With each press of a dispenser's button, this part takes a pawl 8.5 mm down to drive a rack with 0.5 mm teeth. Heights are from the underside of the drum's inner floor, where it rests when released.

- **Drum**, turning around it: floor 2 mm thick with a 6.5 mm hole; below it a bore of 15.5 mm, widening to 16.3 mm at −37.
- **Return spring** above the floor: 7.2 mm inside.
- **Housing:** guide slot 3.9 mm wide, open to the front, its back 1.3 mm behind the axis, −43.4 to −41.4.
- **Pawl:** 1.5 mm thick, 2.1 mm eye at −22, 3.6 mm forward of the axis. Its tooth meets the rack 17 mm below the eye. A 3 mm coil spring pushes it forward 7.5 mm below the eye.
- **Button stem:** seats at +25.6, with a 4.6 mm fork below and a 2.4 mm hole on the axis.

From 3 mm of travel the rack pushes back with up to 33 N, 10.2 mm forward of the axis. The carrier must not turn, and damp must not shift the pawl. 20,000 a year.

The length from pawl to stem, 47.6 mm, decides where the pawl lands. Nylon growing 0.5 % in damp would shift it 0.24 mm, half a tooth. ABS takes up little water, and injection moulding forms slit, spring pocket and screw hole at once.

The pawl's tooth meets the rack 17 mm below the eye and 6.6 mm forward of it, so the push also swings it into the rack, which returns 33 × 6.6 / 17 = 13 N toward the back. The pin passes both on to the carrier. The lower end tips back against the housing's slot, hardest at the end of the press, when the pin is 30.5 mm below the drum's floor: (13 × 30.5 − 33 × 3.6) / 42 = 7 N. The slot is open to the front; there, pads in the drum's bore keep the carrier from swinging out. The front pad is 6 mm wide across the slit; the rear one is 3.6 mm.

A 3.6 mm blade runs in the housing's slot and stops the carrier turning. It already fills the slot's length at rest.

The pawl hangs in a slit on a 2 mm pin, pressed into a 1.98 mm hole. Two cheeks of about 2.1 mm carry both pushes, 35 N together: 35 / (2 × 2 × 2.1) = 4 MPa.

Above, a 6.2 mm rod passes through floor and spring. Flats 4.4 mm apart fit the stem's fork, and a 2.2 mm tapping screw holds the stem.

CAD program (FreeCAD, mm):

```python
"""Pawl carrier. Origin on the axis, level with the pawl's pin.

X points up to the button and -Z to the front; the underside of the drum's floor is at X = 22.
"""

import math

import FreeCAD as App
import Part
from FreeCAD import Vector

FINE_DRAFT = 0.6
BUTTON_TRAVEL = 8.5
PILOT_D = 1.8
GUIDE_X = 99.6
GEAR_X = 168
GEAR_T = 3.5
CUP_X = 145
RING_X = GEAR_X + GEAR_T + BUTTON_TRAVEL
RING_T = 0.6  # stop ring between stem and drum, picked from 0.4 to 0.8 at assembly to set where the pawl lands
STEM_X = RING_X + RING_T
NOSE_L = 12
ROD_D, ROD_FLATS, CARRIER_W, PAD_R, BLADE_W, BLADE_BACK = 6.2, 4.4, 6, 7.78, 3.6, 1.2
PAWL_X = 121
PAWL_Z = -3.6
PAWL_T = 1.5
PIN_HOLE = 1.98
PAWL_SPRING_X, PAWL_SPRING_Z = -7.5, 3.5
PAWL_SPRING = (0.3, 3, 8, 9.5, PAWL_SPRING_Z - PAWL_Z)


def wall(x, y, z, draft=FINE_DRAFT):
    """A block between the limits x and y at height z[0], which widens by the draft on its way to z[1]."""
    grow = abs(z[1] - z[0]) * math.tan(math.radians(draft))
    sections = []
    for at, g in zip(z, (0, grow)):
        x0, x1, y0, y1 = x[0] - g, x[1] + g, y[0] - g, y[1] + g
        sections.append(Part.makePolygon([Vector(x0, y0, at), Vector(x1, y0, at), Vector(x1, y1, at),
                                          Vector(x0, y1, at), Vector(x0, y0, at)]))
    return Part.makeLoft(sections, True, True)


def post(x, y, z, d, draft=FINE_DRAFT):
    """A round post or hole of diameter d at height z[0], which widens by the draft on its way to z[1]."""
    high = z[1] - z[0]
    return Part.makeCone(d / 2, d / 2 + abs(high) * math.tan(math.radians(draft)), abs(high),
                         Vector(x, y, z[0]), Vector(0, 0, math.copysign(1, high)))


def rod(x, r):
    """A cylinder along X."""
    cylinder = Part.makeCylinder(r, x[1] - x[0])
    # Turns Z to X and X to Y, so that the seam lies at the side
    cylinder.Placement = App.Placement(Vector(x[0], 0, 0), App.Rotation(Vector(1, 1, 1), 120))
    return cylinder


# A flatted rod, pads that run in the drum, a blade that keeps it from turning, and cheeks for the pawl
shoulder, top, blade = CUP_X - 2 - PAWL_X, STEM_X - NOSE_L - PAWL_X, GUIDE_X - PAWL_X

stem = rod((shoulder - 1, top), ROD_D / 2).common(
    Part.makeBox(200, ROD_FLATS, 20, Vector(-100, -ROD_FLATS / 2, -10)))
stem = stem.makeChamfer(0.5, [e for e in stem.Edges
                              if isinstance(e.Curve, (Part.Line, Part.LineSegment))
                              and abs(e.CenterOfMass.x - top) < 1e-4])

low_pad = rod((-1.5, 5), PAD_R).common(Part.makeBox(8, CARRIER_W, 9, Vector(-2, -CARRIER_W / 2, -9)))
high_pad = rod((-1.5, 5), PAD_R).common(Part.makeBox(8, BLADE_W, 9, Vector(-2, -BLADE_W / 2, 0)))

outline = [(blade, -2.5), (-14, -2.5), (4, -5), (shoulder, -5), (shoulder, 5), (-9, 5), (-9, BLADE_BACK),
           (blade, BLADE_BACK), (blade, -2.5)]
web = Part.Face(Part.makePolygon([Vector(x, -BLADE_W / 2, z) for x, z in outline]))
web = web.extrude(Vector(0, BLADE_W, 0))

cheeks = Part.makeBox(15.5, CARRIER_W, 11.5, Vector(-10.5, -CARRIER_W / 2, -6.5))
cheeks = cheeks.makeFillet(1, [e for e in cheeks.Edges if e.BoundBox.YLength > 1 ])

carrier = stem.multiFuse([low_pad, high_pad, web, cheeks]).removeSplitter()

carrier = carrier.cut(wall((PAWL_SPRING_X, 3.4), (-PAWL_T / 2 - 0.1, PAWL_T / 2 + 0.1), (2.5, -8)))
carrier = carrier.cut(wall((-20, PAWL_SPRING_X), (-PAWL_T / 2 - 0.15, PAWL_T / 2 + 0.15), (-2.5, -8)))
carrier = carrier.cut(post(PAWL_SPRING_X, 0, (PAWL_SPRING_Z, -8), PAWL_SPRING[1] + 0.2))
carrier = carrier.cut(Part.makeCylinder(PIN_HOLE / 2, 10, Vector(0, -5, PAWL_Z), Vector(0, 1, 0)))
pilot = post(0, 0, (top - 8.5, top + 1), PILOT_D - 0.15)
pilot.rotate(Vector(0, 0, 0), Vector(0, 1, 0), 90)
carrier = carrier.cut(pilot)

result = carrier.removeSplitter()
Part.show(result)
```
